The height axis of a small engraver is driven by a steel screw, M6 x 1, that turns with its motor and travels with the tool. You design the nut, which stays still in an aluminium block.

From the block's top face down: a seat 12 in diameter and 2 deep, then a reamed bore of 9 that runs right through the 28 mm block. The screw comes in from above on the same axis, between two guide rods, so the thread must run true to the bore.

The tool's weight presses the nut down with 15 N all the time. If the axis runs into a stop, the motor can push up to 94 N either way. Top speed is 10 mm/s, ten turns a second, with little grease and some dust. One per machine, 1,500 a year.

Brass against a steel screw wears slowly with little grease, and C360 turns and taps cleanly. Thread and shank are cut in one chucking, so they share an axis.

A flange 11.8 in diameter and 2 thick sits flush in the block's seat. The tool's weight pushes it into that seat, so the steady load never depends on the fit. Upward force at a stop does, and there the shank's 0.05 press in the 9 mm bore has to hold. A slight taper over the last 0.8 starts the nut straight.

The nut is 14 long, half the block's height. That gives 14 turns of thread with about 9 mm² of flank each, so 94 N makes only 0.7 MPa.

The wall over the thread is 1.5. Pressing the nut in can close the bore by up to 0.05, and the thread needs enough play to allow for it.

The model, in build123d:

```python
"""Z nut."""

from build123d import *

LEAD_D = 6
NUT_D, NUT_LEN, NUT_FLANGE, NUT_TIGHT = 9, 14, (11.8, 2), 0.05


def outline(points, plane=Plane.XY):
    """A face through the corners; a third number rounds that corner."""
    with BuildSketch(plane) as sketch:
        Polygon(*[p[:2] for p in points], align=None)
        for x, y, *r in points:
            if r and r[0]:
                fillet(sketch.vertices().sort_by_distance((x, y, 0))[0], r[0])
    return sketch.sketch


def turned(profile):
    """A profile of (radius, z), revolved."""
    revolve(outline(profile, Plane.XZ), Axis.Z)


NUT_PROFILE = [((NUT_D + NUT_TIGHT) / 2 - 0.3, -NUT_LEN), ((NUT_D + NUT_TIGHT) / 2, 0.8 - NUT_LEN), ((NUT_D + NUT_TIGHT) / 2, -NUT_FLANGE[1]),
               (NUT_FLANGE[0] / 2, -NUT_FLANGE[1]), (NUT_FLANGE[0] / 2, 0)]

with BuildPart() as nut:
    turned([(LEAD_D / 2, -NUT_LEN), *NUT_PROFILE, (LEAD_D / 2, 0)])

result = nut.part
```
